The stepper that turns a machine's vertical lift screw hangs under the screw's lower bearing, and this piece joins the two. Heights count upward from the motor's face. The motor has an 86 mm square flange, a 73 mm pilot 2 mm high and four screws M6 on a 69.6 mm square. A jaw coupling 30 mm across sits on its shaft from 22 to 57 mm and takes the screw's 12 mm end, which reaches down to 41 mm; its two clamp screws, at 28 and 51 mm and 10.5 mm off the axis, are tightened from one side after assembly. At 62 mm lies the bearing's 4 mm cover, and behind it the bracket with four M5 threads on a 47 mm square. The motor weighs 2.3 kg and gives up to 4.5 N m; the lift's load does not pass through here. 40 a year.

The mount carries only the motor's weight and torque: 4.5 N m on four screws at 33.2 mm radius is 34 N each. Its real task is to keep shaft and screw in line and still let a key in. I mill it from a solid 6061 block, 86 mm square like the motor and 62 mm high.

A 40 mm bore leaves 5 mm around the coupling. The motor centres in a 73.1 mm recess, 3 mm deep, and is held by four M6 threads 15 mm deep. The four M5 screws to the bracket go in from the motor's side. Their heads sink into 11 mm deep counterbores, so the motor's face closes over them.

From one side a 36 mm window, centred at 39.5 mm, opens onto the coupling. The axes of both clamp screws lie 15.6 mm from its centre. A 3 mm key, for M4 clamp screws, needs 1.7 mm to its corners, so it reaches 17.3 mm out. A 34 mm window would foul it by 0.3 mm; 36 mm leaves 0.7 mm, and the key goes in square to the mount's side once the shaft is turned so that the screws face the window. Between the window and the M5 holes beside it 2.75 mm of wall remains. The M5 holes have clearance and nothing else centres the mount on the bracket: it can shift 0.25 mm, and the motor another 0.05 mm in its recess. Together that is 0.3 mm, and a jaw coupling of this size should take no more than 0.1 to 0.2 mm. So the mount goes on before the coupling, with a turned sleeve, 40 mm outside and 12 mm inside, slid up the bore over the screw's end while the M5 screws are tightened. For this the bore is made to H8, in one clamping with the recess: a close sleeve then leaves about 0.03 mm, and with the recess's 0.05 mm that is 0.08 mm. The coupling then goes up through the bore, and takes up the small offset that remains.

The part in OpenSCAD (millimetres):

```openscad
// Motor mount.

$fn = 192;
eps = 0.01;

CLEAR = 5.5;  // M5, ISO 273 medium
LEAD_IN = 0.5;
NEMA_SIDE = 86;
NEMA_HOLES = 69.6;
NEMA_PILOT = 73;
MOUNT_H = 62;
MOUNT_BORE = 40;
MOUNT_SEAT = 3;
MOUNT_WINDOW = 36;
MOUNT_SINK = [10, 11];  // diameter, depth
BEARING_SCREWS = 47;
COUPLING_Z = 22;
COUPLING_L = 35;

// The four corners of a rectangle a x b about its middle.
module grid(a, b) {
    for (i = [-1, 1], j = [-1, 1])
        translate([i * a / 2, j * b / 2, 0])
            children();
}

// Flat-ended hole up from the origin; mouth is a 45 degree lead-in or countersink.
module hole(d, depth, mouth = 0) {
    translate([0, 0, -eps])
        cylinder(d = d, h = depth + eps);
    if (mouth > 0)
        translate([0, 0, -eps])
            cylinder(r1 = d / 2 + mouth + eps, r2 = d / 2, h = mouth + eps);
}

// from the motor's face
difference() {
    translate([-NEMA_SIDE / 2, -NEMA_SIDE / 2, 0])
        cube([NEMA_SIDE, NEMA_SIDE, MOUNT_H]);

    hole(MOUNT_BORE, MOUNT_H + eps);  // H8, in one clamping with the recess: a sleeve centres it on the screw's end
    hole(NEMA_PILOT + 0.1, MOUNT_SEAT, LEAD_IN);  // NEMA 34 pilot
    grid(NEMA_HOLES, NEMA_HOLES)
        hole(6, 15);
    grid(BEARING_SCREWS, BEARING_SCREWS) {
        hole(CLEAR, MOUNT_H + eps);
        hole(MOUNT_SINK[0], MOUNT_SINK[1]);
    }
    translate([0, NEMA_SIDE / 2, COUPLING_Z + COUPLING_L / 2])
        rotate([90, 0, 0])
            hole(MOUNT_WINDOW, NEMA_SIDE / 2);  // the key reaches the coupling here
}
```
